Three fixed posts stand between the planet gears of a wheel drive, and this cap closes their ends and carries the outer wheel bearing. Measured outward from the posts' end face, the bearing (bore 80, 10 wide) runs from −2.2 to 7.8 with a 0.5 mm shim outside it, the posts have a 72.97 mm outside pilot 2.3 mm long and M6 threads 29 mm off the axis at 60°, 180° and 300°, and three 8 mm planet pins stand out to 7.8, 24 mm off the axis at 0°, 120° and 240°, with 14 mm thrust spacers against the cap. A turning cover leaves room up to 12.3; the bearing brings up to 6.0 kN radially and 1,000 N outward, each pin about 415 N, all in grease, and 4,000 are needed a year.

With 6.0 kN on the bearing, clearance screws can't be trusted to centre the cap. A 2 mm rim with a 73 mm bore does it instead, over the posts' 72.97 mm pilot. I turn the rim's bore and the 80 mm journal in one chucking, from a sawn slug of C45, so they share an axis.

An 85 mm lip holds the bearing's inner ring through the shim. The body is 10.8 mm thick, which leaves 1.5 mm to the cover. Counterbores 6.5 mm deep sink the M6 heads and keep 4.3 mm of steel under them.

The pin holes are reamed to 8.03 mm and go 8.5 mm deep, so they support the pins' outer ends. Only a 4 mm vent goes on through, so a pin can't work its way out.

The part in FreeCAD (millimetres):

```python
"""Carrier cap. The journal of the outer wheel bearing: its rim centres it on the posts, and its stepped holes keep the planet pins in.

z = 0 is the cap's outer face and z runs inward, so the posts' end face lies at z = 10.8.
Names with Z_ count inward from the wheel's outer face, which lies 5 outside the cap's."""

import math
import FreeCAD as App
import Part
from FreeCAD import Vector

CLEAR = {2.5: 2.9, 3: 3.4, 4: 4.5, 5: 5.5, 6: 6.6}
DRILL_POINT = 140
CLOSE = 0.03  # play of the planet pins in the cap, added to their holes
MODULE = 0.8
SUN_TEETH = 12
PLANET_TEETH = 48
PLANET_AT = MODULE * (SUN_TEETH + PLANET_TEETH) / 2
PLANETS, POSTS = (0, 120, 240), (60, 180, 300)
Z_PLANET = 19
PIN_D = 8
Z_PIN = 8
SPACER_T = 3
END_PLAY = 0.2
POST_SCREW_AT = 29
MAIN_D = 80
MAIN_SHOULDER = 85
SHIM_T = 0.5
Z_OUTER_BEARING = 8
Z_CAP = 5
Z_POST_END = Z_PLANET - END_PLAY - SPACER_T
CAP_BORE, CAP_SEAT, CAP_PILOT, CAP_PILOT_L = 16, 6.5, 73, 2


def polar(radius, angle):
    return radius * math.cos(math.radians(angle)), radius * math.sin(math.radians(angle))


def on_circle(diameter, angles, z):
    return [Vector(*polar(diameter / 2, a), z) for a in angles]


def chamfered(profile):
    """The corners (radius, z) of a turned profile, with its chamfers cut."""
    corners, points = [Vector(p[0] / 2, 0, p[1]) for p in profile], []
    for k, (p, corner) in enumerate(zip(profile, corners)):
        ways = (corners[k - 1], corners[(k + 1) % len(corners)])
        points += [corner + (way - corner).normalize() * p[2] for way in ways] if len(p) > 2 else [corner]
    return points


def half_section(profile):
    points = chamfered(profile)
    return Part.Face(Part.makePolygon(points + [points[0]]))


def turned(profile):
    return half_section(profile).revolve(Vector(0, 0, 0), Vector(0, 0, 1), 360)


def cone_height(diameter):
    return diameter / 2 / math.tan(math.radians(DRILL_POINT / 2))


def blind_hole(diameter, depth):
    """A drilled hole that goes down from z = 0."""
    return turned([(0, 0), (diameter, 0), (diameter, -depth), (0, -depth - cone_height(diameter))])


CAP_L, CAP_LIP = Z_POST_END - Z_CAP, Z_OUTER_BEARING - SHIM_T - Z_CAP
CAP_RIM = CAP_L + CAP_PILOT_L
CAP = [(CAP_BORE, 0, 0.5), (MAIN_SHOULDER, 0, 0.5), (MAIN_SHOULDER, CAP_LIP), (MAIN_D, CAP_LIP), (MAIN_D, CAP_RIM, 0.5),
       (CAP_PILOT, CAP_RIM, 0.3), (CAP_PILOT, CAP_L), (CAP_BORE, CAP_L, 0.5)]
CAP_COUNTERBORE, CAP_PIN_D, CAP_PIN_HOLE, CAP_VENT = 11, PIN_D + CLOSE, Z_POST_END - Z_PIN + 0.7, 4

cap = turned(CAP)
for p in on_circle(2 * PLANET_AT, PLANETS, CAP_L):
    cap = cap.cut(blind_hole(CAP_PIN_D, CAP_PIN_HOLE).translated(p))
    cap = cap.cut(Part.makeCylinder(CAP_VENT / 2, CAP_RIM, p, Vector(0, 0, -1)))
for p in on_circle(2 * POST_SCREW_AT, POSTS, 0):
    cap = cap.cut(Part.makeCylinder(CAP_COUNTERBORE / 2, CAP_SEAT, p))
    cap = cap.cut(Part.makeCylinder(CLEAR[6] / 2, CAP_RIM, p))

result = cap
Part.show(result)
```
